- Closes the water filler on top of a toy dinosaur's head. A child or parent opens it by hand for each filling.
- Datum: the filler's vertical axis, where it meets the skin.
- The filler is a plastic spout, 9 mm outside, ending level with the skin. Its bore is 6.4 mm and narrows downward by 0.7 degrees a side.
- The spout is glued into a 9.4 mm hole in the skin. This joint should be hidden.
- Round the hole the skin is domed. It rises toward the front at roughly 1 in 4.
- The tank below drains slowly while the toy plays, and air must replace the water.
- It must stay in when the toy is tilted or knocked.
- 100,000 a year.

The plug must seal a hard, slightly tapered bore and come out by hand, so it is one soft TPE moulding.

- **Seal:** the stem is 6.3 mm across and reaches about 7.5 mm below the skin. A bead of 6.85 mm, 2 mm above its lower end, is squeezed by about 0.5 mm on the diameter, so it seals and also grips.
- **Air:** a 1 mm pinhole runs through the top into a 3.2 mm hollow in the stem. Without it, the falling water would pull a vacuum and starve the outlet. The price is a slow drip if the toy lies upside down.
- **Cap:** a domed cap, 20 mm across and 1.8 mm thick, covers the 9.4 mm glued joint. Its underside is trimmed to the skin where the two meet.
- **Opening:** a 6 mm wide tab reaches 17 mm forward of the axis. It stands clear of the skin, so a fingernail gets under it.
- **Loose plug:** once out, it is tied to nothing. At about 27 x 20 x 13 mm it fits wholly inside the 31.7 mm small-parts cylinder, so a small child could choke on it. The toy must not be sold for children under 3, and its pack must carry the small-parts warning.

The mould parts on the cap's rim, with the gate at the tab.

The part in CadQuery (millimetres):

```python
"""Crown plug. z runs up the filler's axis and x points forward. The axis meets the skin at about z = 111.7, not at the origin."""

import math
import cadquery as cq

THIN = 1.6
DRAFT = 0.7  # degrees
SLOPE = math.tan(math.radians(DRAFT))


def polar(start, length, angle):
    return (start[0] + length * math.cos(math.radians(angle)), start[1] + length * math.sin(math.radians(angle)))


def bearing(a, b):
    return math.degrees(math.atan2(b[1] - a[1], b[0] - a[0]))


HEAD = [(-49, -8, 49, -8, 49, 2, 0), (-48, 3, 49, 2, 49, 2, 0), (-54, 12, 49, 10, 50, 2.1, -0.1), (-76, 30, 46, 18, 53, 2.1, 0),
        (-88, 60, 41, 25, 54, 2, 0.1), (-71, 92, 39, 32, 50, 2.2, 0.2), (-35, 109, 41, 39, 44, 2.4, -0.1), (-3, 117, 46, 45, 36, 2.4, -0.2),
        (14, 102, 50, 53, 32, 2.1, -0.1), (26, 108, 54, 63, 28, 2.2, 0), (44, 113, 58, 72, 25, 2.3, 0), (56, 102, 58, 84, 17, 2.2, 0)]
HEAD_SWELLS = [(-1, 80, 30, 24, 30, -10), (22, 80, 40, 19, 52, 6), (-11, 61, 30, 10, -12, 2), (-20, 53, 26, 9, -22, -1.5), (-2, 103, 26, 10, 10, 4)]  # eye socket, muzzle, cheek roll, its crease, brow ridge
THROAT_X = -9
SEAL_T = 3.6
TANK_DEEP = 16
SPOUT_BORE = 6.4
SPOUT_TOP = 109
PLUG_D, PLUG_T, PLUG_TAB, PLUG_DOME = 20, 2, 17, (24, 90)  # the cap is part of a ball: its centre ahead of the spout, and its radius
TANK_Z = -THIN - SEAL_T
SPOUT_X = THROAT_X + TANK_Z - TANK_DEEP / 2


def flowing(rows, steps):
    """Rows at even steps along the smooth curve that the given ones guide."""
    rows = [[2 * a - b for a, b in zip(rows[0], rows[1])], *rows, [2 * a - b for a, b in zip(rows[-1], rows[-2])]]
    out = []
    for i in range((len(rows) - 3) * steps + 1):
        k = min(i // steps, len(rows) - 4)
        t = i / steps - k
        shares = ((1 - t) ** 3, 3 * t**3 - 6 * t**2 + 4, -3 * t**3 + 3 * t**2 + 3 * t + 1, t**3)
        out.append([sum(s * v for s, v in zip(shares, column)) / 6 for column in zip(*rows[k:k + 4])])
    return out


def normals(net):
    def at(i, j):
        along = net[min(i + 1, len(net) - 1)][j] - net[max(i - 1, 0)][j]
        return along.cross(net[i][min(j + 1, len(net[i]) - 1)] - net[i][max(j - 1, 0)]).normalized()

    way = math.copysign(1, at(len(net) // 2, len(net[0]) // 2).z)
    return [[at(i, j) * way for j in range(len(net[i]))] for i in range(len(net))]


def through(points):
    return cq.Edge.makeSpline(points, parameters=list(range(len(points))))


class Skin:
    """One side of a sculpted shell, standing on its seam at z = 0."""

    def __init__(self, rows, swells=(), steps=4, across=24):
        def tip(row):
            x, y = (row[0] + row[2]) / 2, (row[1] + row[3]) / 2
            return [*(c + (v - c) * 0.15 for v, c in zip(row[:4], (x, y, x, y))), row[4] * 0.15, 2, 0]

        net = []
        for x0, y0, x1, y1, height, full, skew in flowing([*rows, tip(rows[-1])], steps):
            net.append([])
            for k in range(across + 1):
                cos, sin = math.cos(k * math.pi / across), math.sin(k * math.pi / across) * (k < across)
                reach = (abs(cos) ** full + sin**full) ** (-1 / full)
                share = (1 - reach * cos) / 2 + skew * (1 - (reach * cos) ** 2) / 2
                net[-1].append(cq.Vector(x0 + (x1 - x0) * share, y0 + (y1 - y0) * share, height * reach * sin))

        def shaped(p, n):
            lift, here = 0, (p.x, p.y)
            for x, y, length, breadth, angle, height in swells:
                a, b = polar((0, 0), math.hypot(here[0] - x, here[1] - y), bearing((x, y), here) - angle)
                lift += height * max(1 - (a / length) ** 2 - (b / breadth) ** 2, 0) ** 3
            lean = 0.03 * p.z * (1 - n.z)
            return cq.Vector(p.x - n.x * lean, p.y - n.y * lean, p.z + lift * p.z**2 / (p.z**2 + min(200, rows[1][4] ** 2 / 4)))

        self.net = [[shaped(p, n) for p, n in zip(*pair)] for pair in zip(net, normals(net))]
        self.normals = normals(self.net)

    def sections(self, depth):
        rows = [[p - n * depth for p, n in zip(*pair)] for pair in zip(self.net, self.normals)]
        for row in rows:
            for edge, first, second in ((0, 1, 2), (-1, -2, -3)):
                row[edge], row[first] = cq.Vector(row[edge].x, row[edge].y, 0), cq.Vector(row[first].x, row[first].y, max(row[first].z, 0.45 * row[second].z))
        for row in (rows[0], rows[-1]):
            across = (row[-1] - row[0]).normalized().cross(cq.Vector(0, 0, 1))
            row[:] = [p - across * across.dot(p - row[0]) for p in row]
        return rows

    def solid(self, depth=0):
        """All that lies deeper than depth under the skin."""
        return cq.Solid.makeLoft([cq.Wire.assembleEdges([through(row), cq.Edge.makeLine(row[-1], row[0])]) for row in self.sections(depth)])

    def seat(self, near):
        """The place on the back seam that is closest to a point."""
        near = cq.Vector(*near, 0)
        back = [row[0] for row in self.sections(0)]
        k = min(range(len(back)), key=lambda i: (back[i] - near).Length)
        seam = through(back)
        spots = [seam.positionAt(k + i / 1000, mode="parameter") for i in range(-1000, 1001)]
        return min(spots, key=lambda p: (p - near).Length)


CRANIUM = Skin(HEAD, HEAD_SWELLS, steps=5, across=40)


def crown(by):
    half = cq.Workplane(obj=CRANIUM.solid(-by)).rotate((0, 0, 0), (1, 0, 0), 90).translate((-SPOUT_X, 0, 0))
    return [half, half.mirror("XZ")]


CROWN_Y = CRANIUM.seat((SPOUT_X, SPOUT_TOP)).y
PLUG_TOP = CROWN_Y + PLUG_T + 3.4


def plug_dome(depth):
    ahead, radius = PLUG_DOME
    return cq.Workplane("XY", origin=(ahead, 0, PLUG_TOP - radius)).sphere(radius - depth)


def turned(*profile):
    """A round about the z axis, from its (radius, z) profile."""
    plane = cq.Plane(origin=(0, 0, 0), xDir=(0.8, 0.6, 0), normal=(0.6, -0.8, 0))
    return cq.Workplane(plane).polyline(profile).close().revolve(360, (0, 0, 0), (0, 1, 0))


base = cq.Workplane("XY", origin=(0, 0, CROWN_Y - 6))
part = base.circle(PLUG_D / 2).extrude(14).union(base.center(PLUG_TAB - 6, 0).slot2D(12, 6).extrude(14))
for under in (plug_dome(PLUG_T - 0.2), *crown(0.1)):
    part = part.cut(under)

# spout peg with its sealing bead
peg_r = (SPOUT_BORE - 0.1) / 2
bead_r = (SPOUT_BORE + 0.45) / 2
bead_z = SPOUT_TOP - 3
bead_h = (bead_r - peg_r) / 0.35
peg = turned((0, SPOUT_TOP - 5), (peg_r, SPOUT_TOP - 5), (peg_r, bead_z - bead_h), (bead_r, bead_z),
             (peg_r, bead_z + bead_h), (peg_r, PLUG_TOP), (0, PLUG_TOP))
part = part.union(peg).intersect(plug_dome(0))

# vent
vent_z0, vent_z1 = SPOUT_TOP - 6, CROWN_Y + 0.2
vent = turned((0, vent_z0), (1.6 + SLOPE * (vent_z1 - vent_z0), vent_z0), (1.6, vent_z1),
              (0.5, vent_z1), (0.5, PLUG_TOP), (0, PLUG_TOP))
result = part.cut(vent)
```
